A steering servo for model cars needs its underside closed against dust, over the motor's terminals and the circuit board. Heights are from the underside and positions from the centre in plan, in mm.

- The case above is 20 x 41 outside, with its seam at z 4.4. Its 18 x 39 spigot reaches down to z 3.
- Four ⌀1.6 screws enter from below at (±7.5, ±18). Their heads, ⌀3.3 x 1.4, bear at z 1.5 and must not stand out.
- A 0.5 cord seals the seam.
- The board's underside is at z 3, 15.9 wide; it needs support near its edge at y -2.4.
- Motor terminals reach down to z 1.9.
- A rubber grommet, 6 wide, fills the end wall at +y from z 1 to the seam.
- The main steady load is the screws' clamping.
- Quantity: 10,000 a year.

A shallow tray suits moulding in PA6-GF30, with a 1 mm floor and 0.85 mm walls. The floor clears the motor's terminals by 0.9 mm.

The screw heads sit in corner recesses 1.5 mm deep. These are open to both outer sides, so the mould draws straight off them. Solid blocks rise from the recesses to z 3 and meet the case's spigot, so the screws clamp through 1.5 mm of plastic and do not bend the floor.

Two small rests, also at z 3, support the board at y -2. The rebate in the rim is 0.39 mm deep and squeezes the 0.5 mm cord by 0.11 mm. The grommet's notch is open at the top, so the grommet arrives with its lead already threaded and is trapped as the cover closes.

The model, in build123d:

```python
"""Bottom cover."""

import math
from build123d import *

case_w = 20
case_l = 41
case_r = 1.8
mould_draft, inside_r = 0.5, 0.4
low_seam = 4.4
cover_wall = 0.85
spigot_play = 0.15
spigot_r = 1.2
spigot_in = cover_wall + spigot_play
seal_w = 0.6
seal_h = 0.39
screw_x = 7.5
screw_y = 18
screw_clear = 1.8
floor_t, floor_blend, recess, recess_h, recess_r = 1, 0.3, 4.3, 1.5, 1.9
board_z = 3
notch_w = 6  # for the grommet
room_w = 16.2
ledge_ys = (-2, 14.8)
ledge_t = 1
ledge_out = 1
corners = [(sx * screw_x, sy * screw_y) for sy in (-1, 1) for sx in (-1, 1)]
on_floor = (Align.CENTER, Align.CENTER, Align.MIN)


def level(z):
    return Plane.XY.offset(z)


def outline(inset=0, r=None):
    """The case in plan, drawn in by inset."""
    with BuildSketch(mode=Mode.PRIVATE) as plan:
        RectangleRounded(case_w - 2 * inset, case_l - 2 * inset, r or case_r - inset * (case_r - spigot_r) / spigot_in)
    return plan.sketch


def drafted(plan, amount, angle=mould_draft):
    """A level sketch extruded up or down; its walls lean in by the angle."""
    way, solids = Vector(0, 0, math.copysign(1, amount)), []
    for face in plan.faces():
        prism = Solid.extrude(face, (0, 0, amount))
        walls = [wall for wall in prism.faces() if abs(wall.normal_at().Z) < 0.5]
        solids.append(prism.draft(walls, Plane(face.center(), z_dir=way), angle))
    return Part(solids)


def hollow(plan, amount):
    """A drafted pocket with a rounded floor."""
    with BuildPart(mode=Mode.PRIVATE) as pocket:
        add(drafted(plan, amount))
        fillet(pocket.edges().group_by(Axis.Z)[-1 if amount > 0 else 0], inside_r)
    return pocket.part


def seal_rebate():
    return outline(spigot_in - seal_w)


recess_at = [(sx * case_w / 2, sy * case_l / 2) for sx in (-1, 1) for sy in (-1, 1)]
with BuildPart() as cover:
    add(drafted(level(low_seam) * outline(), -low_seam))
    fillet(cover.edges().group_by(Axis.Z)[0], floor_blend)
    add(hollow(level(low_seam) * outline(cover_wall), floor_t - low_seam), mode=Mode.SUBTRACT)
    with BuildSketch(level(floor_t)):  # corner blocks and board rests
        with Locations(*recess_at):
            RectangleRounded(2 * (recess + floor_t), 2 * (recess + floor_t), recess_r + floor_t)
        with Locations(*[(side * room_w / 2, ledge_ys[0]) for side in (-1, 1)]):
            Rectangle(2 * ledge_out + floor_t, ledge_t)
        add(outline(cover_wall / 2), mode=Mode.INTERSECT)
    extrude(amount=board_z - floor_t)
    with BuildSketch(mode=Mode.PRIVATE) as plan:
        with Locations(*recess_at):
            RectangleRounded(2 * recess, 2 * recess, recess_r)
    add(drafted(plan.sketch, recess_h), mode=Mode.SUBTRACT)
    with Locations(*corners):
        Cylinder(screw_clear / 2, board_z, align=on_floor, mode=Mode.SUBTRACT)
    extrude(level(low_seam) * seal_rebate(), -seal_h, mode=Mode.SUBTRACT)
    with BuildSketch(level(low_seam), mode=Mode.PRIVATE) as plan:
        with Locations((0, case_l / 2)):
            Rectangle(notch_w, 4 * spigot_in)
    add(drafted(plan.sketch, floor_t - low_seam), mode=Mode.SUBTRACT)

result = cover.part
```
